Servo leads run down the outside of a small robot's moving limbs. At ten places on each robot they must be held to a flat plastic face, so that they flex in the loops between and not at their plugs.

- Leads: up to two side by side, each five wires of 0.9 mm, stacked 2.7 mm wide and 1.8 mm high. Both ends already carry plugs, at least 6.6 mm wide.
- Face: flat and 19 mm wide across the lead, with two 1.6 mm pilot holes 12 mm apart, one either side of the lead. The face is 4 mm thick at its thinnest.
- Along the lead, other screw heads leave 16 mm free.
- Fixing by hand with a small screwdriver; a lead must be replaceable.
- Loads: tugs on the lead, and knocks in falls.
- Thirty a year.

Because the leads arrive with plugs on both ends, a closed eye would not let them through. The guide is a bridge: the lead is laid on the face, and the guide is screwed down over it. The limb itself forms the passage's floor.

The passage is 6 mm wide and 3.6 mm high. Two leads side by side take 5.4 mm and lie loosely, so the wires can slide a little as the joint moves. Square edges at both mouths would chafe them there, so these edges are rounded by 0.5 mm. So are the passage's upper corners, which a tug pulls open.

Two 2 mm tapping screws hold the foot, which is 2 mm thick, one in each pilot hole. A printed-on peg in place of one of them would also stop the guide from turning, and one screw fewer at ten places would shorten every lead change.

But a peg holds nothing down, and would leave the guide too weak for a hard tug. A pull F away from the face, in the middle of the bridge, would bend the 1 mm wall beside the one screw on a lever of 3.5 mm. Over the guide's 6 mm, even with square mouths, that gives 6 x 3.5 F / (6 x 1²) = 3.5 F, so about 13 N would reach the 45 MPa of PA12. The robot weighs 18 N, and can hang by a snagged lead. Held at both ends, the 1.2 mm roof bears 18 N with at most 18 x 7 / 4 = 32 N mm, or 23 MPa with its edges rounded. The longer lead change is the price.

The guide is 6 mm long and 17 mm across, and fits the face. It is printed in PA12; thirty such small pieces fill a corner of one powder bed.

The part in FreeCAD (millimetres):

```python
"""Cable guide."""

import FreeCAD as App
import Part
from FreeCAD import Vector

CLEAR_M2 = 2.2
GUIDE_PITCH = 12
GUIDE_FOOT = 2
GUIDE_BORE = 3.6
GUIDE_W = 6
GUIDE_ROUND = 0.5  # at the passage's mouths and upper corners


def arch(half_width, height, radius):
    """A block along x, from x = -3 to 3, with its two upper edges rounded."""
    block = Part.makeBox(6, 2 * half_width, height, Vector(-3, -half_width, 0))
    upper = [
        e for e in block.Edges
        if abs(e.CenterOfMass.x) < 0.01 and abs(e.CenterOfMass.z - height) < 0.01
    ]
    return block.makeFillet(radius, upper)


half, inner, outer = GUIDE_PITCH / 2, GUIDE_W / 2, GUIDE_W / 2 + 1

foot = Part.makeBox(6, 2 * half + 5, GUIDE_FOOT, Vector(-3, -half - 2.5, 0))
foot = foot.makeFillet(2, [e for e in foot.Edges if abs(e.CenterOfMass.z - GUIDE_FOOT / 2) < 0.01])

guide = foot.fuse(arch(outer, GUIDE_BORE + 1.2, 1.2)).removeSplitter()
guide = guide.cut(arch(inner, GUIDE_BORE, GUIDE_ROUND)).removeSplitter()

# the wires slide and flex over the edges of both mouths
mouths = [
    e for e in guide.Edges
    if abs(abs(e.CenterOfMass.x) - 3) < 0.01
    and abs(e.CenterOfMass.y) < inner + 0.1
    and e.CenterOfMass.z < GUIDE_BORE + 0.1
]
guide = guide.makeFillet(GUIDE_ROUND, mouths)

for y in (-half, half):  # a screw on each side, against tugs
    guide = guide.cut(Part.makeCylinder(CLEAR_M2 / 2, GUIDE_FOOT, Vector(0, y, 0)))

result = guide
Part.show(result)
```
